One piece only, for a research robot hand that we expect to redesign often. It joins the wrist adapter to the palm and holds three servos. Heights are from the tool flange, angles about its axis.

The adapter is 6 mm thick. Its three tabs, 22 mm wide and 23 high, stand 32.15 mm from the axis at 45, 165 and 285°, each with an M3 cross hole at height 17. The palm lies on your top face at height 65, with three screws on a 48 mm circle at those same angles.

The fingers are at 60, 180 and 300°. Each has a tendon passing 24 mm from the axis and a 2 mm elastic cord at 35.5 mm, knotted below.

Servo cases are 20 by 40 mm, with lug holes 10 by 48 mm apart and a winding drum that points inward. A stalled servo pulls its tendon with about 185 N. Dry room.

For a single piece that will change, filament printing in PETG needs no tooling. It prints with its disc down, on supports.

The body is a six-sided cage under a 78 mm disc, 4 mm thick. Three faces meet the adapter's tabs with 0.15 mm of play. The three between them, at 105, 225 and 345°, take the servos, drums inward. Each tab then lies opposite a servo opening, and a screwdriver reaches the cross screw at height 17 through it before the servos go in.

Walls are 4 mm, thickened to 7.5 above and below each servo to give its tapping screws depth. A tendon pulls its servo toward the disc. Once the 0.3 mm of play is taken up, 185 N on an edge of 17 by 7 mm is 1.6 MPa, which PETG bears.

The disc has 5 mm holes for the tendons and 2.2 mm holes for the cords, small enough to stop their knots. The tab faces have windows above the tabs.

CAD program (CadQuery, mm):

```python
"""Hand body. A six-sided cage on a disc: a servo in every other face, and a window in each face between."""

import math
import cadquery as cq

CLEAR = {2: 2.4, 2.5: 2.9, 3: 3.4, 4: 4.5, 5: 5.5}
ADAPTER_T = 6
TAB_W = 22
TAB_H = 23
CROSS_SCREW_Z = 17
SERVO_FACE = 29
TAB_FACE = 32
BODY_WALL = 4
BODY_TWIST = 45
PRINT_PLAY = 0.3
SERVO_BOSS = 7.5
DISC_D = 78
DISC_Z = 61
DISC_T = 4
PALM_BOLTS = 48
SERVO_SIZE = (20, 40)
SERVO_Z = 33.5
SERVO_HOLES = [(x, y) for x in (-5, 5) for y in (-24, 24)]
TENDON_R = 30
CORD_R = 35.5
CORD_D = 2


def polar(r, angle):
    return r * math.cos(math.radians(angle)), r * math.sin(math.radians(angle))


def bolt_circle(d, angles):
    return [polar(d / 2, a) for a in angles]


THREE = (0, 120, 240)


def radial(angle, r=0, z=0):
    """The workplane that looks outward from the hand's axis; its Y runs along the axis."""
    return cq.Workplane(cq.Plane((*polar(r, angle), z), (*polar(1, angle + 90), 0), (*polar(1, angle), 0)))


def hexagon(a, b, twist):
    """Three faces at a from the middle, the first looking along twist, and three at b between them."""
    half = (2 * b - a) / math.sqrt(3)
    spread = math.degrees(math.atan2(half, a))
    return [polar(math.hypot(a, half), twist + k + s * spread) for k in THREE for s in (-1, 1)]


SERVO_ANGLES, TAB_ANGLES, FINGER_ANGLES = ([k + 180 + twist for k in THREE] for twist in (BODY_TWIST, BODY_TWIST - 60, 0))
PALM_SCREWS, TENDON_HOLES = bolt_circle(PALM_BOLTS, TAB_ANGLES), bolt_circle(2 * TENDON_R - 12, FINGER_ANGLES)

cage = (
    cq.Workplane("XY", origin=(0, 0, ADAPTER_T))
    .polyline(hexagon(SERVO_FACE, TAB_FACE, SERVO_ANGLES[0])).close()
    .polyline(hexagon(SERVO_FACE - BODY_WALL, TAB_FACE - BODY_WALL, SERVO_ANGLES[0])).close()
    .extrude(DISC_Z - ADAPTER_T)
)

for servo, tab in zip(SERVO_ANGLES, TAB_ANGLES):
    face = radial(servo, SERVO_FACE, SERVO_Z)
    window = radial(tab, TAB_FACE, (DISC_Z + TAB_H) / 2)
    cross_screw = radial(tab, TAB_FACE, CROSS_SCREW_Z)
    cage = (
        cage
        .union(face.rect(17, DISC_Z - ADAPTER_T).extrude(-SERVO_BOSS))
        .cut(face.rect(*(v + 2 * PRINT_PLAY for v in SERVO_SIZE)).extrude(-SERVO_BOSS))
        .cut(face.pushPoints(SERVO_HOLES).circle(2.3 / 2).extrude(-SERVO_BOSS))
        .cut(window.rect(TAB_W - 2, DISC_Z - TAB_H).extrude(-BODY_WALL))
        .cut(cross_screw.circle(CLEAR[3] / 2).extrude(-BODY_WALL))
    )

disc = (
    cq.Workplane("XY", origin=(0, 0, DISC_Z))
    .circle(DISC_D / 2)
    .pushPoints(PALM_SCREWS).circle(CLEAR[3] / 2)
    .pushPoints(TENDON_HOLES).circle(2.5)
    .pushPoints(bolt_circle(2 * CORD_R, FINGER_ANGLES)).circle(CORD_D / 2 + 0.1)
    .extrude(DISC_T)
)

result = cage.union(disc)
```
